A worm gearmotor slides on to a conveyor's drive shaft. This piece joins its case to the conveyor's drive plate, and keeps it centred and from turning. Datum: the drive plate's outer face, on the shaft's axis.
- The plate has a 30 mm bore, 4 mm deep; behind it sits the drive shaft's ball bearing, 35 mm across. Four M6 screws come through it on a 65 mm circle, at 45° to the horizontal.
- The gear case's face is at 32.5 mm, with four M6 threads on the same circle and a 55 mm spigot that stands out by 2 mm.
- The gearbox's hollow shaft, 25 mm across, turns and stands out by 4 mm.
- The drive shaft between them is 14 mm across.
- Torque: 11 N m rated, 20 N m peak. The gearmotor weighs 4.6 kg.
- Ten a year.

Everything that matters here is concentric, so it is turned from 80 mm bar in 6061-T6 and anodised.

On the plate's side a pilot of 29.94 mm, 3 mm long, enters the 30 mm bore and ends 1 mm short of the bearing. On the other side a 55 mm recess takes the gear case's spigot. The recess is 5 mm deep because the hollow shaft stands out by 4 mm and must turn freely. The two faces are 32.5 mm apart, and a 22 mm bore clears the drive shaft.

Four 6.6 mm holes let the long M6 screws pass from the plate into the gear case. At 20 N m each takes 20 / (4 x 0.0325) = 154 N, which the clamped faces hold by friction. An outside diameter of 78 mm leaves 3.2 mm outside the holes; 1.7 mm remains between them and the recess.

CAD program (CadQuery, mm):

```python
"""Gear adapter."""

import math
import cadquery as cq

CLEAR = {4: 4.5, 5: 5.5, 6: 6.6, 8: 9}  # ISO 273 clearance holes


def sloped(along, above, degrees, start=(0, 0)):
    """The point that lies so far along a slope and so far above it."""
    c, s = math.cos(math.radians(degrees)), math.sin(math.radians(degrees))
    return (start[0] + along * c - above * s, start[1] + along * s + above * c)


BED_W = 154
RAIL_T = 8
SIDE = BED_W / 2 + RAIL_T
DRIVE_PLATE_T = 15
DRIVE_PLATE_BORE = 30
GEAR_OUT = 160
GEAR_W = 55
GEAR_SPIGOT = 55
GEAR_HOLES = [sloped(65 / 2, 0, 45 + 90 * k) for k in range(4)]
ADAPTER_D, ADAPTER_BORE, ADAPTER_L = 78, 22, GEAR_OUT - GEAR_W / 2 - SIDE - DRIVE_PLATE_T


def spin(profile):
    """Revolves a closed profile of (diameter, z) about z."""
    return cq.Workplane("XZ").polyline([(d / 2, z) for d, z in profile]).close().revolve(360, (0, 0, 0), (0, 1, 0))


pilot, recess = DRIVE_PLATE_BORE - 0.06, ADAPTER_L - 5
result = (
    spin([(ADAPTER_BORE, -3), (pilot - 1, -3), (pilot, -2.5), (pilot, 0), (ADAPTER_D - 1, 0), (ADAPTER_D, 0.5), (ADAPTER_D, ADAPTER_L - 0.5),
          (ADAPTER_D - 1, ADAPTER_L), (GEAR_SPIGOT + 1, ADAPTER_L), (GEAR_SPIGOT, ADAPTER_L - 0.5), (GEAR_SPIGOT, recess), (ADAPTER_BORE, recess)])
    .copyWorkplane(cq.Workplane("XY", origin=(0, 0, ADAPTER_L)))
    .pushPoints(GEAR_HOLES)
    .hole(CLEAR[6])
)
```
